- Carries a small terminal box on the side of a robot's elbow.
- Datum: the elbow axis, X to the rear, Y up.
- Support: the arm's round head, with M6 threads at (86, -40), (29, 90) and (-20, 93).
- Terminal strip, 22 x 56 mm: M3 screws at (112, 96) and (112, 140).
- Cover: its rim follows the triangle (0, 242), (135, 187), (161, -80), 7 mm outside it. It stands on three M4 posts with 6 mm studs at (30, 216), (122, 178) and (144, -16).
- Two 6 mm cables come from behind through a grommet for a 24 mm hole at (126, 48).
- Stop horns sweep past 14 mm behind the part's rear face.
- Loads: the box's own weight, shaking, and the odd knock.
- 150 a year; the box should come off without being opened.

Everything here mounts on one plane, so a flat plate does the job. It is laser-cut from 5 mm S235, and the small holes are then tapped in a jig. The thickness gives the M4 posts 1.25 diameters of thread without nuts, and nuts behind would use up part of the 14 mm that keeps the horns clear. A post's stud shows only 1 mm at the back.

The plate reaches past the cover's rim all round, so the cover closes over metal, with its rim 0.5 mm clear of it. The three 6.6 mm fixing holes lie outside the cover, on the part that overlaps the arm's head. The whole box therefore comes off closed.

The 24 mm cable hole sits below the terminal strip, and the leads rise to it in a short bend. The upper front is cut off along the line from (-22, 262) to (-50, 108), with both corners rounded to 10 mm. Run out to a point at (-176, 338), it would carry nothing, and a 35° steel point that swings with the arm can stab whoever works beside it. The 49° corner at (176, -128) has a radius of 20 mm, as 3 mm would leave it nearly as sharp. The cover's rim still lies at least 3 mm inside the edge, and the fixing holes 15 mm.

The model, in FreeCAD:

```python
"""Elbow plate."""

import math
import FreeCAD as App
import Part
from FreeCAD import Vector

CLEARANCE = {3: 3.4, 4: 4.5, 5: 5.5, 6: 6.6, 8: 9, 10: 11, 12: 13.5, 16: 17.5, 20: 22}


def polar(r, angle):
    return (r * math.cos(math.radians(angle)), r * math.sin(math.radians(angle)))


def outline(corners):
    """A flat face through corners (x, y, radius)."""
    edges, ends = [], []
    for k, (x, y, r) in enumerate(corners):
        before, after = corners[k - 1], corners[(k + 1) % len(corners)]
        here = Vector(x, y, 0)
        a = (Vector(before[0], before[1], 0) - here).normalize()
        b = (Vector(after[0], after[1], 0) - here).normalize()
        half = a.getAngle(b) / 2
        reach = r / math.tan(half)
        middle = here + (a + b).normalize() * (r * (1 / math.sin(half) - 1))
        ends.append((here + a * reach, middle, here + b * reach))
    for (start, middle, end), following in zip(ends, ends[1:] + ends[:1]):
        edges.append(Part.Arc(start, middle, end).toShape())
        edges.append(Part.LineSegment(end, following[0]).toShape())
    return Part.Face(Part.Wire(edges))


def holes(at, d, depth):
    """Cylinders that stand on z = 0 at the points (x, y)."""
    return [Part.makeCylinder(d / 2, depth, Vector(x, y, 0)) for x, y in at]


HEAD_SCREWS = [polar(95, angle) for angle in (-25, 72, 102, 190, 280)]  # about the elbow, X level
ELBOW_PLATE_SCREWS = HEAD_SCREWS[:3]

SHEET_T = 5
ELBOW_PLATE = [(-50, 108, 10), (-22, 262, 10), (146, 196, 4), (176, -128, 20), (16, -12, 20)]  # about the elbow, X level; it swings with the arm, so its sharper corners are well rounded
COVER_POSTS = [(30, 216), (122, 178), (144, -16)]
TERMINAL_AT = (112, 118)
ELBOW_PLATE_HOLES = holes(ELBOW_PLATE_SCREWS, CLEARANCE[6], SHEET_T)
ELBOW_POST_THREADS = holes(COVER_POSTS, 4, SHEET_T)
TERMINAL_THREADS = holes([(TERMINAL_AT[0], TERMINAL_AT[1] + j * 22) for j in (-1, 1)], 3, SHEET_T)
ELBOW_CABLE_WAY = holes([(126, 48)], 24, SHEET_T)

plate = outline(ELBOW_PLATE).extrude(Vector(0, 0, SHEET_T))
result = plate.cut(ELBOW_PLATE_HOLES + ELBOW_POST_THREADS + TERMINAL_THREADS + ELBOW_CABLE_WAY)
Part.show(result)
```
